The nose of a 4.3 kg cleaning robot rides on one trailing roller. It turns on a fixed, plated steel axle of 3 mm, whose centre must run 12.5 mm above the floor and 10 mm behind an upright swivel. At the axle the fork's cheeks are 21 mm apart, and its roof is 13.2 mm above the axle. Its front wall is 13.5 mm ahead of the axle, and runs into the cheeks in corners of 6.9 mm radius. At worst it carries half the robot's weight, 21 N, at 0.3 m/s, while the robot also turns on the spot. Floors range from parquet, which must not be scratched, to rugs; hair and grit get in, and nobody will oil it. Plan for 300,000 a year.

It must roll unoiled on steel and leave parquet unmarked, so it is moulded in acetal.

The height of the axle fixes a radius of 12.5 mm. A plain cylinder 17 mm wide would scrub along its whole length whenever the robot turns. The roller is therefore a barrel that falls to 10.3 mm at its ends. On a hard floor it touches only near its crown, and on a rug the full width helps to carry. The hub is 20 mm long and meets the cheeks, with 0.5 mm of side play at each end. A rim of the same length would lose this play to the fork's front corners: the barrel's end edges would reach 6.95 mm from the centres of these corners, whose radius is 6.9 mm, and rub there even when the roller runs in the middle. The rim therefore ends 1.5 mm short of the hub at each end, and is 17 mm wide. Its edges reach 6.52 mm from those centres with the hub against a cheek, and so clear the corners by over 0.3 mm.

Ring pockets from both ends leave a hub, a rim and a web of 2.4 mm between them. The rim is still about 5 mm thick under the crown, so it needs a long cooling time.

The bore is 3.1 mm in the middle and opens to 3.3 mm at the ends, which lets the core pins out. The mould parts at the crown, its widest point, and needs no slides.

CAD program (build123d, mm):

```python
"""Caster roller, drawn about its own axis: Z runs along the axle, and the origin is in the roller's middle."""

from build123d import *

CASTER_R = 12.5
CASTER_WIDE = 20  # length of the hub, which meets the fork's cheeks
CASTER_RIM = 17  # width of the rim, which clears the fork's front corners

half, rim = CASTER_WIDE / 2, CASTER_RIM / 2
with BuildPart() as roller:
    with BuildSketch(Plane.XZ):
        with BuildLine():
            ThreePointArc((10.26, -rim), (CASTER_R, 0), (10.26, rim))
            Polyline((10.26, rim), (7.6, rim), (7.4, 1.2), (3.6, 1.2), (3.4, half), (1.66, half), (1.55, 0), (1.66, -half), (3.4, -half), (3.6, -1.2), (7.4, -1.2), (7.6, -rim), (10.26, -rim))
        make_face()
    revolve(axis=Axis.Z)

result = roller.part
```
